Two thyristors in series share a midpoint, and this conductor is that midpoint. It lies on an alumina plate, 65.4 x 17.4 x 0.38 mm, that is cooled from below. Positions are from the plate's centre, x along it.

It connects three things:
- chip 1, 12 mm square, standing on it at (-18, 1.5);
- the main terminal's foot, x -31.5 to -24.5, y -2 to 2.2;
- the foot of chip 2's bridge, x -3 to 0, y 2.25 to 7.5.

Each chip passes 180 A RMS and must survive one 2250 A half-cycle of 10 ms. The terminal carries 255 A RMS.

Other copper on the plate differs from it by up to 1200 V, under silicone gel. One island fills the area from x -10.8 onward below y 1.05. Another starts at x 1.7. A gate track lies below y -6. The plate's edges need bare ceramic too.

Plan for 200,000 a year.

One piece of 0.3 mm oxygen-free copper joins all three connections. It is blanked from foil and bonded to the alumina. A separate link to chip 2 would add a piece and two joints.

The body is 20.1 x 12.6 mm. That holds the terminal's foot beside the chip and leaves 0.3 mm of copper beyond the chip's outer edges for the solder.

From the body a tongue 5.85 mm wide runs 12.5 mm and ends under chip 2's bridge. Its width is what remains between the plate's bare margin and the neighbouring island. Both gaps are 0.9 mm, so 1200 V gives 1.3 kV/mm under gel.

The tongue's section is 5.85 x 0.3 = 1.76 mm², or 180/1.76 = 102 A/mm². That is tolerable only because the ceramic cools it along its whole length. Over the 8.7 mm to the bridge it has about 0.11 mΩ when hot, so it loses 180² x 0.00011 = 3.6 W. The 2250 A half-cycle warms it by roughly 55 K.

The part in OpenSCAD (millimetres):

```openscad
// Midpoint island.

$fn = 96;

CERAMIC_L = 65.4;
CERAMIC_W = 17.4;
FOIL_T = 0.3;
FOIL_R = 0.2;
// bare ceramic round each island, and copper round what is soldered on
GAP = 0.9;
LAND = 0.3;
FOIL_X = CERAMIC_L / 2 - GAP;
FOIL_Y = CERAMIC_W / 2 - GAP;
CHIP = 12;
CHIP_X = [-18, 8];
CHIP_Y = FOIL_Y - LAND - CHIP / 2;
SEAT = CHIP / 2 + LAND;
FRONT = CHIP_Y - SEAT;
MID_FROM = CHIP_X[0] + SEAT + GAP;
MID_TO = CHIP_X[1] - SEAT - GAP;
MIDPOINT_ISLAND = [
    [-FOIL_X, MID_FROM - GAP, FRONT, FOIL_Y],
    [-FOIL_X, MID_TO, CHIP_Y + GAP / 2, FOIL_Y]
];

// A level rectangle, by its edges.
module patch(x0, x1, y0, y1) {
    translate([x0, y0]) square([x1 - x0, y1 - y0]);
}

// Rounds the outer and inner corners alike.
module fillet(r) {
    offset(r = -r) offset(r = 2 * r) offset(delta = -r) children();
}

module copper(patches) {
    linear_extrude(height = FOIL_T)
        fillet(FOIL_R)
            union() {
                for (edges = patches)
                    patch(edges[0], edges[1], edges[2], edges[3]);
            }
}

copper(MIDPOINT_ISLAND);
```
